A plastic four-port RJ45 jack needs an earthed cover on its face, top, sides and front underside; from the board's front edge and underside the jack spans x = -4.75 to 27.25, z = -0.55 to 11.65 and 57.2 mm across, with ports 13.97 mm apart and lights 5.1 mm either side of each. Its front hangs in a cutout of the 1.57 mm board, 13 mm deep and 58.2 mm wide; its rear stands on the board. The cover must touch the surrounding steel faceplate (inner faces at z = 12.1 and -1, and at y = ±29.2 from x = -1.3 to -0.3 only) and both sides of screened plugs, at 11.3 mm apart, and hold in four magnetics modules that end at x = 22.5 under the roof. It is soldered into 1.3 mm board holes at x = 16 and 22.4, y = ±28.7, and a rear cover laps it behind x = 25, with five dimples at x = 26 and a tab into each side at x = 24.5, z = 6; no welding is possible, and 100,000 are made a year.

The cover has to be spring, earth path and solder tail at once. Brass of 0.25 mm does all three. It is made in a progressive die and nickel-plated.

It is a sleeve that slides on from ahead. The sides return under the jack, and the bottom flap has ears that lock behind these returns, so the sleeve closes without a weld. Four keepers stay flat until it is on, and are then bent down 1.6 mm behind the modules.

Eight tabs above, eight below and one at each side press on the faceplate. Those above and below stand 0.37 mm high in a 0.2 mm gap. At 5.65 mm from the slot's end to the crest each gives 110,000 x 1.8 x 0.25³ x 0.17 / (4 x 5.65³) = 0.7 N. Their tips fall again so that nothing snags.

Two springs fold from the face into each port for screened plugs. Holes and side windows take the rear cover's dimples and tabs.

The part in FreeCAD (millimetres):

```python
"""Front shield. Slides on from ahead; its keepers are then bent down behind the magnetics."""

import math

import FreeCAD as App
import Part
from FreeCAD import Vector

SIDES = (1, -1)
PLAY = 0.2  # at the rear cover's tabs; half of it between the ears and the returns
BOARD_T = 1.57
SHEET = 1
BOTTOM = -2
TOP = 13.1
PORT_PITCH = 13.97
PORTS = [(i - 1.5) * PORT_PITCH for i in range(4)]
FACE, JACK_REAR, JACK_W, JACK_BOTTOM, JACK_TOP = -5, 27.5, 57.7, -0.8, 11.9
SHIELD_T = 0.25
PORT_W, PORT_H, PORT_FLOOR = 11.9, 6.8, 2.65
PORT_Z = PORT_FLOOR + PORT_H / 2
LATCH_W, LATCH_H, LEVER_W, LEVER_H = 6.3, 8.1, 4.06, 9.2
CATCH_X = FACE + 2.4
WALL_X = CATCH_X + 8.7
INSERT_L = 2.4
MODULE_NOSE = 4
MODULE_X = WALL_X + INSERT_L
HEEL_X = MODULE_X + MODULE_NOSE  # behind it the jack stands on the board
PIPE_Y = 5.1
PIPE_Z = 10.4
PIPES = [port + s * PIPE_Y for port in PORTS for s in SIDES]
LAMP_W, LAMP_H = 1.4, 0.7
LANCE_X, LANCE_Y, SIDE_LANCE_Z = -3.8, 4.8, 5.5
LANCE_L, LANCE_W, LANCE_CREST = 7.2, 1.8, 5.4  # spring tabs; length and crest are measured from the bend at the root
LANCE_PRESS, SIDE_LANCE_H = 0.17, 0.7  # how far the faceplate presses down those above and below; its sides meet their tabs short of the crest
SCREEN_W, SCREEN_L, SCREEN_CREST, SCREEN_GAP, SCREEN_ROOM = 2, 5.7, 4.7, 11.3, 13  # springs for a screened plug (IEC 60603-7-1)
FLAP_W, RETURN_W, RETURN_X, CORNER_R = 52.4, 2.35, 10.3, 1  # the shield's underside
KEEPER_X, KEEPER_L, KEEPER_W, KEEPER_TAB_W, KEEPER_DROP = 22.7, 2.1, 3.3, 2.3, 1.6
LAP_L, DIMPLE_X, DIMPLE_D, DIMPLE_H = 2.5, 26, 0.5, 0.35
DIMPLES = [-25.6, -PORT_PITCH, 0, PORT_PITCH, 25.6]
CLAW_X = JACK_REAR - LAP_L - 0.7
CLAW_Z = 6
CLAW_W = 2
TAIL_W = 1
PIN_END = -0.9
SIDE_TAILS = [(x, s * (JACK_W - SHIELD_T) / 2) for x in (16, 22.4) for s in SIDES]

X_AXIS = Vector(1, 0, 0)
XY = App.Rotation()
XZ = App.Rotation(X_AXIS, 90)
YZ = App.Rotation(Vector(1, 1, 1), 120)


def band(origin, plane, points, t, r):
    """Section of bent sheet about a centre line; r is the inside radius, or one for each bend."""
    radii = r if isinstance(r, list) else [r] * (len(points) - 2)
    points = [Vector(*point) for point in points]
    ways = [(b - a).normalize() for a, b in zip(points, points[1:])]
    offsets = [Vector(-way.y, way.x, 0) * (t / 2) for way in ways]

    left, right = [], []  # start, middle and end of each bend, on either side of the sheet
    for i, each in enumerate(radii):
        half_angle = ways[i].getAngle(ways[i + 1]) / 2
        reach = (each + t / 2) * math.tan(half_angle)
        start = points[i + 1] - ways[i] * reach
        end = points[i + 1] + ways[i + 1] * reach
        inward = (ways[i + 1] - ways[i]).normalize()
        centre = points[i + 1] + inward * ((each + t / 2) / math.cos(half_angle))

        a, b = start + offsets[i], end + offsets[i + 1]
        left.append((a, centre - inward * (a - centre).Length, b))
        a, b = end - offsets[i + 1], start - offsets[i]
        right.append((a, centre - inward * (a - centre).Length, b))

    outline = [(points[0] + offsets[0],)] + left
    outline += [(points[-1] + offsets[-1],), (points[-1] - offsets[-1],)]
    outline += right[::-1] + [(points[0] - offsets[0],)]
    edges = []
    for piece, following in zip(outline, outline[1:] + outline[:1]):
        if len(piece) == 3:
            edges.append(Part.Arc(*piece).toShape())
        edges.append(Part.LineSegment(piece[-1], following[0]).toShape())
    section = Part.Face(Part.Wire(edges))
    section.Placement = App.Placement(origin, plane)
    return section


def block(x, y, z):
    """A box between two values on each axis."""
    return Part.makeBox(x[1] - x[0], y[1] - y[0], z[1] - z[0], Vector(x[0], y[0], z[0]))


def about(middle, width):
    return middle - width / 2, middle + width / 2


def placed(shape, place, turn):
    """A copy turned about the X axis, then moved to its place."""
    return shape.rotated(Vector(0, 0, 0), X_AXIS, turn).translated(place)


def lances():
    """The shield's spring tabs against the faceplate: a place on its outside and a turn at each root, and the crest's height."""
    top = [(Vector(LANCE_X, port + s * LANCE_Y, JACK_TOP), 0) for port in PORTS for s in SIDES]
    bottom = [(Vector(LANCE_X, port + s * PORT_PITCH / 4, JACK_BOTTOM), 180) for port in PORTS for s in SIDES]
    sides = [(Vector(LANCE_X, s * JACK_W / 2, SIDE_LANCE_Z), -90 * s) for s in SIDES]
    return [(top, TOP - SHEET - JACK_TOP + LANCE_PRESS), (bottom, JACK_BOTTOM - BOTTOM - SHEET + LANCE_PRESS), (sides, SIDE_LANCE_H)]


def spring_tab(height):
    """A tongue that rises from x = 0 to its crest, and falls again so that nothing snags on its tip."""
    z = -SHIELD_T / 2
    points = [(-SHIELD_T, z), (0, z), (LANCE_CREST, z + height), (LANCE_L, z + height / 3)]
    section = band(Vector(0, LANCE_W / 2, 0), XZ, points, SHIELD_T, [0.5, 1])
    return section.extrude(Vector(0, -LANCE_W, 0))


def screen_spring():
    """Folded from the shield's face into the side of a port; y = 0 is the port's middle."""
    t, mid = SHIELD_T, SHIELD_T / 2
    x, y = FACE + mid, PORT_W / 2 + 0.1 + mid
    points = [(x, PORT_PITCH / 2), (x, y), (FACE + SCREEN_CREST, SCREEN_GAP / 2 + mid), (FACE + SCREEN_L, y - mid)]
    section = band(Vector(0, 0, -SCREEN_W / 2), XY, points, t, [t, 1])
    return section.extrude(Vector(0, 0, SCREEN_W))


t, mid, zone = SHIELD_T, SHIELD_T / 2, 2 * SHIELD_T
top, bottom, side, back = JACK_TOP - mid, JACK_BOTTOM + mid, JACK_W / 2 - mid, JACK_REAR - zone

# top, sides, and their returns under the housing
half = [(side, top), (side, bottom), (JACK_W / 2 - RETURN_W, bottom)]
shield = band(
    Vector(FACE + zone, 0, 0),
    YZ,
    [(-y, z) for y, z in half[::-1]] + half,
    t,
    [CORNER_R, t, t, CORNER_R],
).extrude(Vector(back - FACE - zone, 0, 0))
shield = shield.cut(block((RETURN_X, back), about(0, JACK_W), (JACK_BOTTOM, BOARD_T)))
for x, y in SIDE_TAILS:
    shield = shield.fuse(block(about(x, TAIL_W), about(y, t), (PIN_END, BOARD_T)))
shield = shield.cut(block((CLAW_X, JACK_REAR - LAP_L), about(0, JACK_W), about(CLAW_Z, CLAW_W + PLAY)))

# face
face = band(
    Vector(0, JACK_W / 2 - zone, 0),
    XZ,
    [(0, top), (FACE + mid, top), (FACE + mid, 0)],
    t,
    t,
).extrude(Vector(0, -(JACK_W - 2 * zone), 0))
shield = shield.fuse(face)
shield = shield.fuse(block((FACE, FACE + t), about(0, JACK_W), (0, JACK_TOP - 2 * zone)))

# bottom flap, whose ears lock behind the returns
flap = band(
    Vector(0, FLAP_W / 2, 0),
    XZ,
    [(FACE + mid, 0), (FACE + mid, bottom), (HEEL_X, bottom)],
    t,
    t,
).extrude(Vector(0, -FLAP_W, 0))
shield = shield.fuse(flap)
shield = shield.fuse(block((RETURN_X + PLAY / 2, HEEL_X), about(0, FLAP_W + RETURN_W), about(bottom, t)))
shield = shield.removeSplitter()

# The RJ45 opening: the plug's body, and two steps for its latch; then room for the springs, and the lamps.
openings = [
    (PORTS, PORT_FLOOR + h / 2, w + 2 * 0.1, h + 2 * 0.1)
    for w, h in ((PORT_W, PORT_H), (LATCH_W, LATCH_H), (LEVER_W, LEVER_H))
]
openings.append((PORTS, PORT_Z, SCREEN_ROOM + 0.1, SCREEN_W + zone))
openings.append((PIPES, PIPE_Z + LAMP_H / 2, LAMP_W, LAMP_H))
for places, z, w, h in openings:
    for y in places:
        shield = shield.cut(block((FACE, FACE + zone + t), about(y, w), about(z, h)))

spring = screen_spring()
for y in PORTS:
    for turn in (0, 180):
        shield = shield.fuse(placed(spring, Vector(0, y, PORT_Z), turn))

roof = (JACK_TOP - t, JACK_TOP)
for y in PORTS:
    shield = shield.cut(block(about(KEEPER_X + KEEPER_L / 2 - t, KEEPER_L + zone), about(y, KEEPER_W), roof))
for y in DIMPLES:
    shield = shield.cut(Part.makeCylinder(DIMPLE_D / 2 + DIMPLE_H + 0.05, t, Vector(DIMPLE_X, y, JACK_TOP - t)))

keeper = band(
    Vector(0, KEEPER_TAB_W / 2, 0),
    XZ,
    [(KEEPER_X - 1, top), (KEEPER_X + mid, top), (KEEPER_X + mid, top - KEEPER_DROP)],
    t,
    t,
).extrude(Vector(0, -KEEPER_TAB_W, 0))
for y in PORTS:
    shield = shield.fuse(keeper.translated(Vector(0, y, 0)))
shield = shield.removeSplitter()

slot = block((-t, LANCE_L + 0.3), about(0, LANCE_W + zone), (-t, 0))
for roots, height in lances():
    tab = spring_tab(height)
    for place, turn in roots:
        shield = shield.cut(placed(slot, place, turn)).fuse(placed(tab, place, turn))

result = shield.removeSplitter()
Part.show(result)
```
